The body of a ball screw nut, 3,000 a year, passes up to 63.6 kN from 3.5 mm balls (ball circle 40, lead 5, right hand) into a slide with a 75 H7 bore and four M10 bolts on a 100 circle, 30° either side of the horizontal. Measured from the flange's front face, six return inserts, 21.9 in diameter and 9.5 wide, sit with their axes 13.5 off the screw's; the first is 13.3 back, and the rest follow every 6.67 mm and 120°. Each end takes a cap with a 51.6 spigot 1.8 long and four M3 screws on a 66 circle, and a 47 mm seal with a key 3.8 wide; the front cap's foot is 74.2 across. An M8 x 1 grease port enters from the side, there is 50 mm of room above and below the axis, and the shop has no thread grinder.

The raceway must be hard, yet can't be ground after hardening. I choose 31CrMoV9, which is nitrided without a quench, so a turned raceway needs only lapping. A forging with the flange on it saves cutting a 120 mm bar down to the barrel.

The barrel is 74.98 for the H7 bore, with a relief at the shoulder where the grinding wheel runs out. Flats 88 apart keep the flange inside the 50 mm of room. It is 17 thick, which leaves 4.5 mm on each side of the port.

The insert pockets are blind, 22 in diameter and 9.6 wide, and leave 13 mm of wall. The groove is eased at each pocket so that balls unload before they enter. Recesses 2 deep centre the caps, and a notch at each end takes the seal's key. The M3 holes are turned 13° from the port, clear of its duct.

CAD program (FreeCAD, mm):

```python
"""Nut body. The screw's axis is Z, the flange's front face is Z = 0, and Y points up."""

import FreeCAD as App
import Part
from FreeCAD import Vector
from math import asin, cos, degrees, radians, sin, sqrt

PITCH_R, LEAD, SCREW_R = 20, 5, 19.5
BALL_D = 3.5
CIRCUITS = 6
ARCH_R, CONTACT, BALL_PLAY, MOUTH_ANGLE = 1.82, 45, 0.005, 55  # gothic arch
ARCH_SHIFT = (ARCH_R - BALL_D / 2 - BALL_PLAY) * sin(radians(CONTACT))
BORE_R, BORE_CHAMFER = 20.35, 1.5
STAGGER = 120
CHANNEL_R = 1.87
POCKET_AT = 13.5
POCKET_R = 11
POCKET_W = 9.6
RUN_IN_AT, RUN_IN_R = 26, 8  # each end of the raceway is eased to the channel's section
LENGTH = 60
BARREL_D, BARREL_CHAMFER = 75 - 0.02, 0.5  # 75 g6, for a housing bore 75 H7
RELIEF_W, RELIEF_DEPTH, RELIEF_R = 3, 0.3, 0.8  # grinding relief
FLANGE_D, FLANGE_T, FLATS, FLANGE_CORNER, FLANGE_CHAMFER = 120, 17, 88, 4, 0.8
COLLAR_D, COLLAR_BORE, COLLAR_H, COLLAR_CHAMFER = 78, 74.6, 1.5, 0.4
BOLT_D, BOLT_SINK, BOLT_CIRCLE, BOLT_ANGLE = 11, 13, 100, 30  # ISO 273 holes for M10
PORT_D, PORT_PITCH, PORT_THREAD, PORT_DRILLED, DUCT_D = 8, 1, 10, 13, 4  # M8 x 1 for a DIN 71412 nipple
SEAT_R = 25.9
SEAT_H = 2
SEAT_CORNER = 0.5
KEY_AT = 90
KEY_W = 4
KEY_T = 3
KEY_L = 2
SCREW_D = 3
SCREW_PITCH = 0.5
SCREW_CIRCLE = 66
SCREW_ANGLE = -13
TAP_DEPTH = 5.5
TAP_DRILLED = 7.5
MIDDLE = -LENGTH / 2
UP, DOWN = Vector(0, 0, 1), Vector(0, 0, -1)
FACES = [App.Placement(), App.Placement(Vector(0, 0, -LENGTH), App.Rotation(Vector(0, 1, 0), 180))]
BOLT_ANGLES = [side + way * BOLT_ANGLE for side in (0, 180) for way in (-1, 1)]


def polar(r, angle, z=0):
    return Vector(r * cos(radians(angle)), r * sin(radians(angle)), z)


def screwed(angle):
    """A move along the helix."""
    return App.Placement(Vector(0, 0, LEAD * angle / 360), App.Rotation(UP, angle))


THREAD = App.Placement(Vector(0, 0, MIDDLE), App.Rotation(UP, KEY_AT))
RETURNS = [THREAD * screwed((k - (CIRCUITS - 1) / 2) * (360 + STAGGER)) for k in range(CIRCUITS)]


def placed(shapes, places):
    """A copy of each shape at each place."""
    return [s.transformed(p.toMatrix()) for p in places for s in shapes]


def groove_z(angle):
    return LEAD * (angle / 360 - 0.5)


def run_in_centres():
    return [polar(PITCH_R - RUN_IN_R, a, groove_z(a)) for a in (RUN_IN_AT, 360 - RUN_IN_AT)]


def turned(first, corner, last):
    """A profile of (radius, height) points turned about Z, with a round at the corner between the two runs."""
    last = [Vector(x, 0, z) for x, z in last + first[:1]]
    first = [Vector(x, 0, z) for x, z in first]
    corner = Vector(corner[0], 0, corner[1])
    centre = first[-1] + last[0] - corner
    arc = Part.Arc(first[-1], centre + (corner - centre) * sqrt(0.5), last[0])
    wire = Part.Wire([Part.makePolygon(first), arc.toShape(), Part.makePolygon(last)])
    return Part.Face(wire).revolve(Vector(), UP, 360)


def arch_point(angle):
    """A point on the raceway's upper flank, as radius and height."""
    return Vector(PITCH_R - ARCH_SHIFT + ARCH_R * cos(radians(angle)), 0, ARCH_R * sin(radians(angle)) - ARCH_SHIFT)


def groove(start, span):
    """A length of the raceway: two arcs, which run out straight toward the bore."""
    low, high = degrees(asin(ARCH_SHIFT / ARCH_R)), 90 - MOUTH_ANGLE / 2
    apex, shoulder = arch_point(low), arch_point(high)
    end = shoulder + Vector(-sin(radians(high)), 0, cos(radians(high))) * (BALL_D / 2 - 0.2)
    arc = Part.Arc(apex, arch_point((low + high) / 2), shoulder).toShape()
    flank = Part.makeLine(shoulder, end)
    mouth = Part.makeLine(end, Vector(end.x, 0, -end.z))
    profile = Part.Wire([arc, flank, mouth, flank.mirror(Vector(), UP), arc.mirror(Vector(), UP)])
    helix = Part.Wire(Part.makeHelix(LEAD, LEAD * span / 360, PITCH_R).Edges)
    swept = helix.makePipeShell([profile], True, True)
    place = App.Placement(Vector(0, 0, groove_z(0)), App.Rotation()) * screwed(start)
    return swept.transformed(place.toMatrix())


r = BARREL_D / 2
flange = Part.makeBox(2 * FLANGE_D, FLATS, FLANGE_T, Vector(-FLANGE_D, -FLATS / 2, -FLANGE_T))
disc = Part.makeCylinder(FLANGE_D / 2, FLANGE_T, Vector(0, 0, -FLANGE_T)).rotated(Vector(), UP, 90)
flange = flange.common(disc)
flange = flange.makeFillet(FLANGE_CORNER, [e for e in flange.Edges if e.BoundBox.ZLength > 1])
flange = flange.makeChamfer(FLANGE_CHAMFER, [e for e in flange.Edges if e.BoundBox.ZLength < 1])

# barrel, and the collar round the front cap's foot
barrel = turned(
    [(0, -LENGTH), (r - BARREL_CHAMFER, -LENGTH), (r, BARREL_CHAMFER - LENGTH), (r, -FLANGE_T - RELIEF_W),
     (r - RELIEF_DEPTH, 4 * RELIEF_DEPTH - FLANGE_T - RELIEF_W), (r - RELIEF_DEPTH, -FLANGE_T - RELIEF_R)],
    (r - RELIEF_DEPTH, -FLANGE_T),
    [(r - RELIEF_DEPTH + RELIEF_R, -FLANGE_T), (COLLAR_D / 2, -FLANGE_T),
     (COLLAR_D / 2, COLLAR_H - COLLAR_CHAMFER), (COLLAR_D / 2 - COLLAR_CHAMFER, COLLAR_H),
     (COLLAR_BORE / 2 + COLLAR_CHAMFER, COLLAR_H), (COLLAR_BORE / 2, COLLAR_H - COLLAR_CHAMFER),
     (COLLAR_BORE / 2, 0), (0, 0)])
body = flange.fuse(barrel).removeSplitter()

# bore, with a recess and a notch for the wiper's key at each end
body = body.cut(Part.makeCylinder(BORE_R, LENGTH, Vector(), DOWN))
recess = turned(
    [(0, 0), (SEAT_R, 0), (SEAT_R, SEAT_CORNER - SEAT_H)],
    (SEAT_R, -SEAT_H),
    [(SEAT_R - SEAT_CORNER, -SEAT_H), (BORE_R + BORE_CHAMFER, -SEAT_H),
     (BORE_R, -SEAT_H - BORE_CHAMFER), (0, -SEAT_H - BORE_CHAMFER)])
body = body.cut(placed([recess], FACES))
sides = [Vector(PITCH_R + KEY_T, -KEY_W / 2), Vector(PITCH_R, -KEY_W / 2),
         Vector(PITCH_R, KEY_W / 2), Vector(PITCH_R + KEY_T, KEY_W / 2)]
tip = Part.Arc(sides[-1], Vector(PITCH_R + KEY_T + KEY_W / 2, 0), sides[0])
notch = Part.Face(Part.Wire([Part.makePolygon(sides), tip.toShape()]))
notch = notch.extrude(Vector(0, 0, -SEAT_H - KEY_L - 0.5)).rotated(Vector(), UP, KEY_AT)
body = body.cut(placed([notch], FACES))

# the raceway is turned, nitrided and lapped, in place of quenching and thread grinding
turns = LENGTH // LEAD // 2
body = body.cut(placed([groove(0, 360)], [THREAD * screwed(360 * k) for k in range(-turns, turns + 1)]))

# each circuit's pocket and run-ins
pocket = Part.makeCylinder(POCKET_R, POCKET_W, Vector(POCKET_AT, 0, POCKET_W / 2), DOWN)
body = body.cut(placed([pocket], RETURNS))
run_ins = [Part.makeTorus(RUN_IN_R, CHANNEL_R, c, DOWN, -180, 180) for c in run_in_centres()]
body = body.cut(placed(run_ins, RETURNS))

# bolt holes
for a in BOLT_ANGLES:
    at = polar(BOLT_CIRCLE / 2, a)
    body = body.cut(Part.makeCylinder(BOLT_D / 2, FLANGE_T, at, DOWN))
    body = body.cut(Part.makeCone(BOLT_SINK / 2, 0, BOLT_SINK / 2, at, DOWN))

# M3 holes for both caps
screws = [polar(SCREW_CIRCLE / 2, SCREW_ANGLE + 90 * k) for k in range(4)]
for d, depth in ((SCREW_D, TAP_DEPTH), (SCREW_D - SCREW_PITCH, TAP_DRILLED)):
    body = body.cut(placed([Part.makeCylinder(d / 2, depth, at, DOWN) for at in screws], FACES))

# lubrication port in the rim at +X
for d, depth in ((PORT_D, PORT_THREAD), (PORT_D - PORT_PITCH, PORT_DRILLED), (DUCT_D, FLANGE_D / 2 - SCREW_R)):
    body = body.cut(Part.makeCylinder(d / 2, depth, Vector(FLANGE_D / 2 - depth, 0, -FLANGE_T / 2), Vector(1, 0, 0)))

result = body
Part.show(result)
```
